A tray of cupcakes is lifted out of its box by two upright handles, one at each end. Design that handle. Heights are from the top of the tray's border, on which it rests.

- It plugs into two through holes, 16.2 x 6.5 mm, with centres 63 mm to each side of the middle. The holes' long sides lie along the tray's edge.
- The tray's plate offers a catching edge 6.7 mm down, with 2.5 mm of free room beside each hole toward the middle. The box's floor is 12 mm down.
- The floor of the box above is 67 mm up. Cakes come within 6 mm of the holes on the inside, and the box wall stands 5 mm from them on the outside.
- Four fingers, 80 mm across and 20 mm thick, must fit through.
- The loaded tray weighs 14 N, shared by two handles.
- It is pushed in once by hand, with no tools, and must stay in.
- Washed in hot water; 400,000 a year.

Fingers need 80 x 20 mm, so the opening is about 108 mm wide and 27 mm high. Whether they can reach it past the cakes is to be tried. The arch rises 40 mm.

Each foot is a tenon 16 mm wide and 11.5 mm long, which fills the hole with 0.1 mm a side and stops short of the floor. A slit frees a finger 2.8 mm wide on its inner side. The finger's hook sticks out 0.9 mm and catches under the plate with 0.3 mm of play. Going in, it bends about 0.8 mm over 12 mm, a strain of 2 to 3%, which polypropylene takes for a single push.

The arch is an open channel with 1.6 mm walls, 8.4 mm deep at the shoulders and 6.5 mm at the top. Ribs run up from the feet to stiffen them against a push on the top bar. A hard outward push with the tray out of its box could still bend that bar.

It is injection-moulded flat. The hooks lie in the plane of the arch, so the tool needs no slides.

The model, in CadQuery:

```python
"""Tray handle. x across the arch, y up, z outward from the flat face."""

import math

import cadquery as cq

WALL = 1.6
DRAFT, RIB_DRAFT = 1, 0.6
TRAY_H = 12
PLATE_Z = 5.3
BAIL_W, BAIL_TOP_W, BAIL_H, BAIL_R = 142, 133, 40, 14
OPENING_W, OPENING_TOP_W, OPENING_H, OPENING_R = 110, 107, 27, 7
BAIL_FOOT_T, BAIL_TOP_T, BAIL_EDGE = 8.5, 6.5, 0.6
SLOT_PITCH, SLOT_Y, SLOT_L, SLOT_H = 98, 36, 10, 2.5
TENON_L, TENON_T, HOOK, HOOK_PLAY = 11.5, 6.3, 0.9, 0.3
FINGER_W, SLIT_W, SLIT_TOP = 2.8, 1.3, 5
FOOT_RIB_X, FOOT_RIB_T, FOOT_RIB_TOP = (60.4, 65), 1.2, 24


def arch(width, top_width, height, radius, low, grow=0):
    """The area under an arch with straight feet below y = 0, its sides moved out by grow."""
    lean = (width - top_width) / 2
    side = math.hypot(lean, height)
    foot_x = width / 2 + grow
    knee_y = grow * (side - height) / lean
    top_x = top_width / 2 + grow * (side - lean) / height
    half = [(foot_x, low - grow), (foot_x, knee_y), (top_x, height + grow)]
    corners = half + [(-x, y) for x, y in reversed(half)]
    return cq.Sketch().polygon(corners + corners[:1]).vertices(">Y").fillet(radius + grow)


def bail(inset, low, grow=0):
    """The outside of the tray handle's arch."""
    return arch(BAIL_W - 2 * inset, BAIL_TOP_W - 2 * inset, BAIL_H - inset, BAIL_R - inset, low, grow)


def opening(inset, grow=0):
    """The inside of the arch, running out past the ends of the feet."""
    return arch(OPENING_W + 2 * inset, OPENING_TOP_W + 2 * inset, OPENING_H + inset, OPENING_R + inset, -TENON_L - WALL, grow)


def drafted(sketch, start, end, angle=DRAFT):
    """The sketch extruded from z = start to end; its sides lean in by angle."""
    return cq.Workplane("XY", origin=(0, 0, start)).placeSketch(sketch).extrude(end - start, taper=angle)


hook_y = PLATE_Z - TRAY_H - HOOK_PLAY

# The arch is widest at BAIL_EDGE, so its opening is narrowest there
upper_grow = (BAIL_FOOT_T - BAIL_EDGE) * math.tan(math.radians(DRAFT))
edge_grow = BAIL_EDGE * math.tan(math.radians(35))
upper = drafted(bail(0, -TENON_L), BAIL_EDGE, BAIL_FOOT_T).cut(
    drafted(opening(0, upper_grow), BAIL_FOOT_T, BAIL_EDGE)
)
edge = drafted(bail(0, -TENON_L), BAIL_EDGE, 0, 35).cut(
    drafted(opening(0, edge_grow), 0, BAIL_EDGE, 35)
)
part = upper.union(edge)

# The channel between the flanges widens outward
channel_grow = (BAIL_FOOT_T - WALL) * math.tan(math.radians(DRAFT))
channel = drafted(bail(WALL, -TENON_L - WALL, channel_grow), BAIL_FOOT_T, WALL).cut(
    drafted(opening(WALL), WALL, BAIL_FOOT_T)
)
part = part.cut(channel)

# Ribs stiffen the feet against a push on the top bar
rib_foot = FOOT_RIB_T / 2
rib_tip = rib_foot - (TENON_T - WALL) * math.tan(math.radians(RIB_DRAFT))
rib = (
    cq.Workplane("YZ")
    .polyline([(0.3 - TENON_L, WALL), (0.5 - TENON_L, TENON_T), (SLIT_TOP, TENON_T), (FOOT_RIB_TOP, WALL)])
    .close()
    .extrude(FOOT_RIB_T, both=True)
    .intersect(
        cq.Workplane("XZ")
        .polyline([(-rib_foot, WALL), (rib_foot, WALL), (rib_tip, TENON_T), (-rib_tip, TENON_T)])
        .close()
        .extrude(BAIL_H, both=True)
    )
)
for x in FOOT_RIB_X:
    for side in (1, -1):
        part = part.union(rib.translate((side * x, 0, 0)))

# A slit frees a finger on each foot, whose hook catches under the tray's plate
hook = (
    cq.Workplane("XY", origin=(0, 0, BAIL_EDGE))
    .polyline([
        (OPENING_W / 2 + 1, hook_y),
        (OPENING_W / 2 - HOOK, hook_y),
        (OPENING_W / 2 - HOOK, hook_y - 0.6),
        (OPENING_W / 2 + 0.2, -TENON_L),
        (OPENING_W / 2 + 1, -TENON_L),
    ])
    .close()
    .extrude(TENON_T - BAIL_EDGE, taper=DRAFT)
)
part = part.union(hook).union(hook.mirror("YZ"))

slits = (
    cq.Workplane("XY", origin=(0, SLIT_TOP - TENON_L, 0))
    .rarray(OPENING_W + 2 * FINGER_W + SLIT_W, 1, 2, 1)
    .rect(SLIT_W, 2 * TENON_L)
    .extrude(WALL)
    .edges("|Z")
    .fillet(SLIT_W / 3)
)
slots = (
    cq.Workplane("XY", origin=(0, SLOT_Y, 0))
    .rarray(SLOT_PITCH, 1, 2, 1)
    .rect(SLOT_L, SLOT_H)
    .extrude(WALL)
)
part = part.cut(slits).cut(slots)

# The flanges taper upward, and step down to the tenons at the shoulders
side_profile = (
    cq.Workplane("YZ")
    .polyline([
        (-TENON_L, 0),
        (BAIL_H, 0),
        (BAIL_H, BAIL_TOP_T),
        (0, BAIL_FOOT_T - 0.1),
        (0, TENON_T),
        (1 - TENON_L, TENON_T),
        (-TENON_L, TENON_T - 0.6),
    ])
    .close()
    .extrude(BAIL_W, both=True)
)
result = part.intersect(side_profile)
```
